- One on each side wall of a vacuum glove box, outside, to stop the wall dishing. The same piece should fit left and right.
- Datum: the box's lower front edge. Side walls are 6 mm 304, 740 mm deep and 890 high.
- Rear end: meets a 50 mm square rib that crosses the back wall and sticks out 50 past each side wall. That rib is centred 458 up, and its front face stands 740 back.
- Front end: stops 42 back, closed by a welded 3 mm plate.
- On the right wall it must pass over an airlock ring, 420 mm across, centred 303 back and 286 up, with room to weld.
- Load: about 310 mm of wall height over 718 mm of length, 0.101 x 310 x 718 = 22.5 kN inward.
- Ethanol wipes, 10 to 40 °C.
- 300 a year.

The rib has to join the back rib, yet clear the airlock. Run level from the back rib, its underside would lie 433 mm up, and the airlock ring reaches 496. So it climbs toward the front at 13.7 degrees and passes the ring with 35 mm between them, enough for a torch.

Square tube of 50 x 50 x 5 mm in 304 matches the back rib's height. The load is 31 N/mm, so even with free ends the moment is 31 x 718² / 8 = 2.0 kN m. On the tube's 11 cm³ alone that gives about 180 MPa, under the yield of 210.

The rear end is mitred 13.7 degrees to lie flat on the upright face of the back rib. The front end is sawn square for its closing plate.  A 3 mm hole halfway along the underside lets air out during welding. Nothing in it is handed, so it fits both walls.

The model, in CadQuery:

```python
"""Upper side rib.

The origin is the middle of the rear end; x runs along the rib to its front end, and the vent is on the underside, at -z.
BACK_RIB_Z and SIDE_RIB_Z are heights above the ground under the skids, 50 below the box's lower front edge.
"""

from math import atan2, cos, degrees, radians, tan
import cadquery as cq

DEPTH = 740
RIB, RIB_R = 50, 8  # square tube for ribs and skids
RIB_WALL, RIB_CAP = 5, 3
VENT = 3  # lets the air out of a capped rib while it is welded
BACK_RIB_Z, SIDE_RIB_Z = (262, 508, 742), 678
SIDE_RIB_Y = 42  # where the upper side ribs end
UPPER_RISE = degrees(atan2(SIDE_RIB_Z - BACK_RIB_Z[1], DEPTH - SIDE_RIB_Y))
UPPER_RIB_L = (DEPTH - SIDE_RIB_Y) / cos(radians(UPPER_RISE)) - RIB_CAP

bore = (
    cq.Workplane("YZ", origin=(-RIB, 0, 0))
    .rect(RIB - 2 * RIB_WALL, RIB - 2 * RIB_WALL)
    .extrude(UPPER_RIB_L + RIB)
    .edges("|X")
    .fillet(RIB_R - RIB_WALL)
)
tube = (
    cq.Workplane("YZ", origin=(-RIB, 0, 0))
    .rect(RIB, RIB)
    .extrude(UPPER_RIB_L + RIB)
    .edges("|X")
    .fillet(RIB_R)
    .cut(bore)
)

# sloping cut at the start of the rib
slope = RIB * tan(radians(UPPER_RISE))
start_cut = (
    cq.Workplane("XZ")
    .polyline([(-2 * RIB, -RIB), (-slope, -RIB), (slope, RIB), (-2 * RIB, RIB)])
    .close()
    .extrude(RIB, both=True)
)
vent = (
    cq.Workplane("XY", origin=(UPPER_RIB_L / 2, 0, -RIB / 2))
    .circle(VENT / 2)
    .extrude(1.5 * RIB_WALL, both=True)
)

result = tube.cut(start_cut).cut(vent)
```
